Design the foot of a robot arm. Datum: the stand's face, centred on the arm's first axis.

- Stand: four M8 threads on a 132 mm circle, at 45° to x; 8 mm dowels at y = ±66 mm, 8 mm proud.
- A 10 mm lead arrives along the stand from +x and rises through an M16 × 1.5 gland on the axis. Its earth lug, 0.8 mm thick on a 0.5 mm lock washer, takes an M4 × 8 screw.
- Above, a joint's sixteen radial teeth meet the foot's face at 93.5 mm. They reach 1.8 mm below that face and are 8.3 mm wide at it, flanks 30° to the face, radii 40 to 46 mm; the one on +x is 2 mm wider. The flats between them stay 0.2 mm above the foot's face. A 2 mm pin reaches 4 mm down at radius 41.9 mm, 191.25°.
- A split clamp with 30° flanks grips a rim of radius 46 mm, underside at 90 mm, over a 43.5 mm neck. Its space ends at 86.5 mm, where a rubber band round the clamp, Ø116 mm, seals on the foot.

Hard stops bring 272 Nm of bending and as much twist. IP54; 5,000 a year.

The foot must carry 272 Nm, seal the arm from below and let the lead in flat. It is mostly round, so I turn it from 6061 bar and mill the rest. That makes many chips but needs no die.

A cone widens from Ø116 mm under the clamp to Ø151 mm at the stand. Four pockets give access to the bolts, with floors 21 mm up; counterbores 7 mm deep leave 14 mm under the heads. Behind each pocket 6.3 mm of wall remains to the 104 mm hollow.

The deck is 11.5 mm thick. The earth screw's hole, 9.9 mm deep, ends blind in it, so only the gland pierces the deck. The notch is as wide as the lead and guides it; the gland holds it.

One dowel hole is round and the other a radial slot, so pitch errors don't jam. The sixteen hollows are 2.4 mm deep, so the teeth clear their floors by 0.6 mm and fifteen bear on their flanks. The hollow on +x is 3 mm wider than the rest, so its tooth stands 0.25 mm clear on each flank and only keys the joint. At the 3.5 mm neck wall, bending gives 272,000/18,400 = 15 MPa. Twist adds 272,000/36,900 = 7.4 MPa of shear. Together they make √(15² + 3 × 7.4²) = 20 MPa, and 6061-T6 yields at 240.

CAD program (CadQuery, mm):

```python
"""Base. The edges of the pockets' floors, of the counterbores and of the cable notch are drawn sharp."""

from math import cos, radians, sin, tan

import cadquery as cq

SHOULDER_HEIGHT = 162.5
LEAD_IN = 0.4
PITCH = {4: 0.7, 16: 1.5}  # fine threads from M8 on
TAP_RUN_OUT = 2.5  # pitches of core hole under a thread
TEETH = 16
FLANK = 30
KEY_HOLLOW = 3
KEY_SLOT_W, KEY_SLOT_SPARE = 2.5, 0.3
KEY_ANGLE = 180 + 180 / TEETH

# The coupling: z = 0 is the middle of the band; the toothed piece lies above it, the one with hollows below.
COUPLING_R, BAND_W = 58, 12
BORE_R, NECK_R = 40, 43.5
RIDGE_R, RIDGE_W, WEDGE = 46, 5, 30
MATE, HOLLOW_H, KEY_PROUD = 1, 2.4, 4
SHOULDER = BAND_W / 2
ROOT = RIDGE_W / 2 + (RIDGE_R - NECK_R) * tan(radians(WEDGE))
HOLLOW_HALF = HOLLOW_H / tan(radians(FLANK))

OUT = 70  # from the middle of the coupling up to the axis of the joint's side port
BASE_R, BASE_RIM_H, BASE_CONE_TOP = 75.5, 16, 81
BASE_COUPLING_Z = SHOULDER_HEIGHT - OUT
BASE_DECK_Z = BASE_COUPLING_Z - 14  # the deck seals the arm from below, and the earth screw's hole ends blind in it
BASE_HOLLOW_R, BASE_HOLLOW_H = 52, 67
BASE_BOLT_R, BASE_BOLT_D, BASE_BOLTS = 66, 8.5, 4  # M8 on a circle of 132
POCKET_FLOOR, POCKET_R, POCKET_FLARE, POCKET_REACH = 21, 8.5, 56, 58
POCKET_CENTRE = 66.8
BASE_COUNTERBORE_D, BASE_COUNTERBORE_DEPTH = 14, 7  # the heads of the stand's bolts lie almost flush
BASE_DOWEL_D, BASE_SLOT_L, BASE_DOWEL_DEPTH = 8, 13, 9
LEAD_D = 10
NOTCH_W, NOTCH_H = LEAD_D, 11  # as wide as the lead, which lies in it without squeeze
GLAND_THREAD = 16
EARTH_SCREW, EARTH_AT, EARTH_LUG_T = (4, 8), (-28, 0), 0.8  # a ring lug on a spot that is left bare
LOCK_WASHER_T = 0.5
EARTH_GRIP = LOCK_WASHER_T + EARTH_LUG_T


def polar(r, angle):
    return r * cos(radians(angle)), r * sin(radians(angle))


def circle_of(r, count, start=0):
    return [polar(r, start + k * 360 / count) for k in range(count)]


def section(*corners):
    """Half section for a revolve. A corner is (r, z), (r, z, chamfer) or (r, z, 0, fillet)."""
    points = [c[:2] for c in corners]
    sketch = cq.Sketch().polygon(points + points[:1])
    for r, z, *edge in corners:
        if edge:
            corner = sketch.reset().vertices(cq.selectors.NearestToPointSelector((r, z, 0)))
            sketch = corner.chamfer(edge[0]) if edge[0] else corner.fillet(edge[1])
    return sketch.reset()


def thread_depth(screw, grip):
    """Thread for a screw that first passes through grip, with two pitches to spare."""
    return screw[1] - grip + 2 * PITCH[screw[0]]


def hollow(wider=0):
    """A radial V groove of the coupling face, on +x. Teeth and grooves are left bare, and so earth the next piece."""
    over = 0.3
    half = HOLLOW_HALF + over / tan(radians(FLANK))
    key = wider / 2
    top = BASE_COUPLING_Z + MATE + over
    bottom = BASE_COUPLING_Z + MATE - HOLLOW_H
    floor = [(-key, bottom), (key, bottom)] if key else [(0, bottom)]
    return (
        cq.Workplane("YZ")
        .workplane(offset=BORE_R - 1.5)
        .polyline(floor + [(key + half, top), (-key - half, top)])
        .close()
        .extrude(RIDGE_R - BORE_R + 3)
    )


BASE_HOLES = circle_of(BASE_BOLT_R, BASE_BOLTS, 45)


def base_section():
    core = (GLAND_THREAD - PITCH[GLAND_THREAD]) / 2
    return section(
        (BORE_R, BASE_COUPLING_Z + MATE),
        (RIDGE_R, BASE_COUPLING_Z + MATE),
        (RIDGE_R, BASE_COUPLING_Z - RIDGE_W / 2),
        (NECK_R, BASE_COUPLING_Z - ROOT),
        (NECK_R, BASE_COUPLING_Z - SHOULDER),
        (COUPLING_R, BASE_COUPLING_Z - SHOULDER, LEAD_IN),
        (COUPLING_R, BASE_CONE_TOP, 0, 15),
        (BASE_R, BASE_RIM_H, 0, 15),
        (BASE_R, 0, 0.8),
        (BASE_HOLLOW_R, 0, 1),
        (BASE_HOLLOW_R, BASE_HOLLOW_H, 0, 8),
        (core, BASE_HOLLOW_H),
        (core, BASE_DECK_Z),
        (BORE_R, BASE_DECK_Z),
    )


def bolt_pocket():
    """Plan of a pocket on +x: a wide V with a round bottom."""
    apex = POCKET_CENTRE - POCKET_R / sin(radians(POCKET_FLARE))
    dx, dy = polar(POCKET_REACH, POCKET_FLARE)
    return section((apex, 0, 0, POCKET_R), (apex + dx, -dy), (apex + dx, dy))


base = cq.Workplane("XZ").placeSketch(base_section()).revolve(360, (0, 0, 0), (0, 1, 0))

# hollows of the coupling, the first one wider, and the slot for the key
base = base.cut(hollow(KEY_HOLLOW))
groove = hollow()
for k in range(1, TEETH):
    base = base.cut(groove.rotate((0, 0, 0), (0, 0, 1), k * 360 / TEETH))
key_slot = (
    cq.Workplane("XY", origin=(0, 0, BASE_COUPLING_Z + MATE))
    .pushPoints([polar((BORE_R + RIDGE_R) / 2, KEY_ANGLE)])
    .slot2D(RIDGE_R - BORE_R + 1 + KEY_SLOT_W, KEY_SLOT_W, KEY_ANGLE)
    .extrude(-KEY_PROUD - KEY_SLOT_SPARE)
)
base = base.cut(key_slot)

# pockets and holes for the stand's bolts
pocket = cq.Workplane("XY", origin=(0, 0, POCKET_FLOOR)).placeSketch(bolt_pocket()).extrude(BASE_COUPLING_Z)
for k in range(BASE_BOLTS):
    base = base.cut(pocket.rotate((0, 0, 0), (0, 0, 1), 45 + k * 360 / BASE_BOLTS))
base = (
    base.copyWorkplane(cq.Workplane("XY", origin=(0, 0, POCKET_FLOOR)))
    .pushPoints(BASE_HOLES)
    .cboreHole(BASE_BOLT_D, BASE_COUNTERBORE_D, BASE_COUNTERBORE_DEPTH, depth=POCKET_FLOOR)
)

# dowel hole and slot
dowels = (
    cq.Workplane("XY")
    .pushPoints([(0, BASE_BOLT_R)])
    .circle(BASE_DOWEL_D / 2)
    .extrude(BASE_DOWEL_DEPTH)
)
dowel_slot = (
    cq.Workplane("XY")
    .pushPoints([(0, -BASE_BOLT_R)])
    .slot2D(BASE_SLOT_L, BASE_DOWEL_D, 90)
    .extrude(BASE_DOWEL_DEPTH)
)
base = base.cut(dowels).cut(dowel_slot)

# cable notch
base = base.cut(cq.Workplane("YZ").slot2D(2 * NOTCH_H, NOTCH_W, 90).extrude(BASE_R + 1))

# gland and earth screw in the deck
earth_depth = thread_depth(EARTH_SCREW, EARTH_GRIP)
earth_pitch = PITCH[EARTH_SCREW[0]]
base = (
    base.copyWorkplane(cq.Workplane("XY", origin=(0, 0, BASE_DECK_Z)))
    .pushPoints([(0, 0)])
    .hole(GLAND_THREAD, BASE_DECK_Z - BASE_HOLLOW_H)
    .pushPoints([EARTH_AT])
    .hole(EARTH_SCREW[0], earth_depth)
    .pushPoints([EARTH_AT])
    .hole(EARTH_SCREW[0] - earth_pitch, earth_depth + TAP_RUN_OUT * earth_pitch)
)

result = base
```
